- Feeds a turbocharger's turbine wheel with exhaust at 760 °C and 2 bar, and carries the whole unit on the manifold.
- z counts from the wheel's back face, toward the compressor.
- Wheel: 79.8 mm across from z 0 to −12.5, narrowing to 73.4 mm at −18, blades ending at −34. It turns clockwise seen from the compressor. Gap 0.3 to 0.6 mm.
- Bearing housing: 93.9 mm pilot, flange from z 13 to 20.2, to be clamped at any angle against a 0.8 mm shield flange. The shield's cup, 80.8 mm across, reaches down to z 1.
- Clamp screws: four M8 on a 110 mm circle, 35° either side of a common diameter, 9.8 mm engaged.
- Manifold: T4, four M10 on 82.6 × 69.9 mm. Downpipe: 106.9 mm V-band.
- Yearly need: 400.

At 760 °C plain ductile iron scales and grows, so I order the silicon-molybdenum grade, EN-GJS-SiMo45-10. It is sand cast round one core and milled from three sides.

The gas runs clockwise round an open scroll that narrows from 46 to 9 mm in radial width, giving up gas evenly through a 13 mm nozzle gap. The scroll's widest line and the middle of the manifold flange share one plane, z −17, so the mould parts there and the flange is drafted both ways. Scroll walls are nominally 5 mm, but thin to about 3.5 mm on the compressor side, where the inlet meets the round body; a shifted core would thin them further, so I'll have a first casting sawn and measured there. The scroll's tongue is cut back blunt, because a sharp tip would be thin and burn.

A 94 mm bore locates the bearing housing. Its seat lies at z 12.2, which leaves the flange 0.2 mm proud for the clamps. The mouth, 82 mm, clears the shield's cup by 0.6 mm all round, and the 74.4 mm shroud leaves the blades 0.5 mm.

The part in FreeCAD (millimetres):

```python
"""Turbine housing.

z 0 is the wheel's back face. Only REAR_Z, REAR_END, WELD_Z and TURBINE_Z count from the compressor diffuser's back wall, 108 mm further up.
"""

import math
import FreeCAD as App
import Part
from FreeCAD import Vector

STOCK = 1.5  # on the machined faces of castings
WALL = 5
TIP_GAP = 0.5  # blades to housings
REAR_R = 47
REAR_Z = -88
REAR_T = 7
REAR_END, REAR_LEAD_IN = REAR_Z - 17, 0.8
NIP = 0.2  # each flange stands so far proud of its end housing, so that the clamp plates always press on it
WELD_Z = REAR_END - 1
TURBINE_Z = WELD_Z - 2
TURBINE_EXIT_R = 36.7
NOZZLE_W = 13
TURBINE_L = 34
SHIELD_T = 0.8
TURBINE_FACE, TURBINE_PARTING, TURBINE_BODY_R = REAR_Z - TURBINE_Z, -17, 64
SHIELD_SEAT = TURBINE_FACE - REAR_T - SHIELD_T
VBAND_R, VBAND_Z, VBAND_NECK_R, EXHAUST_R = 53.45, -72, 48.5, 43  # 106.9 mm V-band
T4_X, T4_Y, T4_T, T4_SIZE, T4_HOLES = 58, 100, 12, (92, 106), (69.9, 82.6)  # T4 flange, four M10
TURBINE_SCROLL = [  # A/R 0.94 inch
    (0, -120, 32.5, 83.5, 21, TURBINE_PARTING, -55, 4, 4),
    (0, -92, 32.5, 83.5, 21, TURBINE_PARTING, -55, 4, 4),
    (0, -60, 39, 89, 11, TURBINE_PARTING, -51, 3, 3),
    (0, -30, 46.5, 94, 3, TURBINE_PARTING, -47, 2.2, 3.5),
    (-5, 0, 49, 95, 0.5, TURBINE_PARTING, -45, 2, 6),
    (-45, 0, 49, 91.5, 0.5, TURBINE_PARTING, -42, 2, 6),
    (-90, 0, 49, 87.5, 0.5, TURBINE_PARTING, -39, 2, 6),
    (-135, 0, 49, 83, 0.5, TURBINE_PARTING, -36, 2, 6),
    (-180, 0, 49, 78.5, 0.5, TURBINE_PARTING, -33, 2, 6),
    (-220, 0, 49, 73.5, 0.5, TURBINE_PARTING, -30, 2, 6),
    (-260, 0, 49, 67, 0.5, TURBINE_PARTING, -26, 2, 6),
    (-300, 0, 49, 58, 0.5, TURBINE_PARTING, -21, 2, 6)]
TURBINE_TONGUE = [(44, 12), (58, 12), (52, 37), (36, 33)]  # cuts the tongue's tip back, so that it is blunt
TURBINE_MOUTH_R, TURBINE_SHROUD_R = 41, TURBINE_EXIT_R + TIP_GAP
TURBINE_BORE = [(0, TURBINE_FACE), (REAR_R + REAR_LEAD_IN, TURBINE_FACE), (REAR_R, TURBINE_FACE - REAR_LEAD_IN), (REAR_R, SHIELD_SEAT),
                (TURBINE_MOUTH_R + 2, SHIELD_SEAT), (TURBINE_MOUTH_R, SHIELD_SEAT - 2), (TURBINE_MOUTH_R, -11.6), (TURBINE_SHROUD_R, -18.1),
                (TURBINE_SHROUD_R, -TURBINE_L - 5), (0, -TURBINE_L - 5)]
VBAND = [(VBAND_R, VBAND_Z), (VBAND_R, VBAND_Z + 3), (VBAND_NECK_R, VBAND_Z + 4.8), (VBAND_NECK_R, VBAND_Z + 13), (VBAND_R + 6, VBAND_Z + 13)]
TURBINE_CLAMP = dict(inner=40, circle=55, outer=66, t=8, spread=70, d=8, length=20, hole=9, at=(0, 180), washer=(8.7, 13.5, 2))
PITCH = {5: 0.8, 6: 1, 8: 1.25, 10: 1.5}
T4_FACE = Vector(T4_X, T4_Y, TURBINE_PARTING)


def turned(points):
    """The outline revolved about z."""
    outline = Part.makePolygon([Vector(r, 0, z) for r, z in [*points, points[0]]])
    return Part.Face(outline).revolve(Vector(0, 0, 0), Vector(0, 0, 1), 360)


def blind(d, depth, pitch):
    """A drilled hole down from z = 0, with its point; tapped to the depth and drilled further."""
    core, floor = round(d - pitch, 1) / 2, -depth - 2 * pitch
    return turned([(0, 0), (d / 2, 0), (d / 2, -depth), (core, -depth), (core, floor),
                   (0, floor - core * math.tan(math.radians(20)))])


def bolt_angles(clamp):
    return [at + side * clamp["spread"] / 2 for at in clamp["at"] for side in (-1, 1)]


def grip(clamp):
    return clamp["t"] + clamp["washer"][2]


def thread_depth(clamp):
    return clamp["length"] - grip(clamp) - NIP + 1.5 * PITCH[clamp["d"]]


def scroll_section(row, wall):
    angle, run, inner, outer, near, widest, far, full, corner = row
    points = []
    for k in range(24):
        c, s = (round(f(k * math.pi / 12), 9) for f in (math.cos, math.sin))
        power = 2 / (corner if c > 0 > s and not wall else full)
        high = (far if s > 0 else near) - widest
        across = math.copysign(abs(c) ** power, c) * ((outer - inner) / 2 + wall)
        points.append(Vector((inner + outer) / 2 - across, -run, widest + abs(s) ** power * (high + math.copysign(wall, high))))
    curve = Part.BSplineCurve()
    curve.interpolate(Points=points, PeriodicFlag=True, Parameters=[float(k) for k in range(25)])
    return Part.Wire([curve.toShape()]).rotated(Vector(0, 0, 0), Vector(0, 0, 1), angle)


def scroll(rows, wall=0):
    """The loft through the rows, or with a wall round it."""
    return Part.makeLoft([scroll_section(row, wall) for row in rows], True, False, False, 8)


def turbine_housing_casting():
    face, end = TURBINE_FACE + STOCK, VBAND_Z - STOCK

    # the flange lies on its back, drafted both ways from the parting plane at y = 0, and is then stood up
    half_w, thick, height = T4_SIZE[0] / 2 + 1, T4_T + STOCK + 2, T4_SIZE[1] / 2
    draft = height * math.tan(math.radians(1.2))
    half = Part.makeWedge(-half_w, 0, 0, draft, -half_w + draft,
                          half_w, height, thick, thick - draft, half_w - draft)
    corners = [e for e in half.Edges if e.CenterOfMass.y > height - 0.1 and abs(e.CenterOfMass.x) > 1]
    half = half.makeFillet(10, corners)
    flange = half.fuse(half.mirror(Vector(0, 0, 0), Vector(0, 1, 0)))
    flange = flange.rotated(Vector(0, 0, 0), Vector(1, 0, 0), -90)
    flange = flange.translated(Vector(T4_X, T4_Y - T4_T - 1, TURBINE_PARTING))

    body = turned([(0, face), (TURBINE_BODY_R, face), (TURBINE_BODY_R + 1.5, TURBINE_PARTING), (TURBINE_BODY_R, TURBINE_PARTING - 13),
                   (VBAND_R + 2.5, TURBINE_PARTING - 15), (VBAND_R + STOCK, end), (0, end)])
    centre = Vector(0, 0, TURBINE_PARTING - 13)
    shoulder = min(body.Edges, key=lambda e: (e.CenterOfMass - centre).Length)
    body = body.makeFillet(4, [shoulder])
    return flange.fuse(scroll(TURBINE_SCROLL[1:], WALL)).fuse(body)


def turbine_housing_core():
    mouth, bore, nozzle = TURBINE_MOUTH_R - STOCK, TURBINE_SHROUD_R - STOCK, TURBINE_SCROLL[-1][2] + 3.5
    passage = turned([(0, TURBINE_FACE + 20), (mouth - 1.5, TURBINE_FACE + 20), (mouth, 0), (nozzle, 0), (nozzle, -NOZZLE_W), (bore + 2.5, -NOZZLE_W),
                      (bore, -NOZZLE_W - 4), (bore, -TURBINE_L - 4), (bore + 2.5, -TURBINE_L - 4), (EXHAUST_R, VBAND_Z), (EXHAUST_R - 1, VBAND_Z - 20),
                      (0, VBAND_Z - 20)])
    outline = Part.makePolygon([Vector(x, y, 0) for x, y in [*TURBINE_TONGUE, TURBINE_TONGUE[0]]])
    tongue = Part.Face(outline).extrude(Vector(0, 0, -NOZZLE_W))
    return scroll(TURBINE_SCROLL).fuse(passage).fuse(tongue)


housing = turbine_housing_casting()
housing = housing.cut(turbine_housing_core())
housing = housing.cut(turned(TURBINE_BORE))
housing = housing.cut(Part.makeCylinder(TURBINE_BODY_R + 2, 5, Vector(0, 0, TURBINE_FACE)))
housing = housing.cut(turned([(0, VBAND_Z), *VBAND, (VBAND[-1][0], VBAND_Z - 5), (0, VBAND_Z - 5)]))
housing = housing.cut(Part.makeBox(120, 5, 120, T4_FACE - Vector(60, 0, 60)))
for i in (-1, 1):
    for j in (-1, 1):
        centre = T4_FACE + Vector(i * T4_HOLES[0] / 2, 0, j * T4_HOLES[1] / 2)
        housing = housing.cut(Part.makeCylinder(5, T4_T + 2, centre, Vector(0, -1, 0)))

hole = blind(TURBINE_CLAMP["d"], thread_depth(TURBINE_CLAMP), PITCH[TURBINE_CLAMP["d"]])
hole = hole.translated(Vector(TURBINE_CLAMP["circle"], 0, TURBINE_FACE))
for a in bolt_angles(TURBINE_CLAMP):
    housing = housing.cut(hole.rotated(Vector(0, 0, 0), Vector(0, 0, 1), a))

result = housing.removeSplitter()
Part.show(result)
```
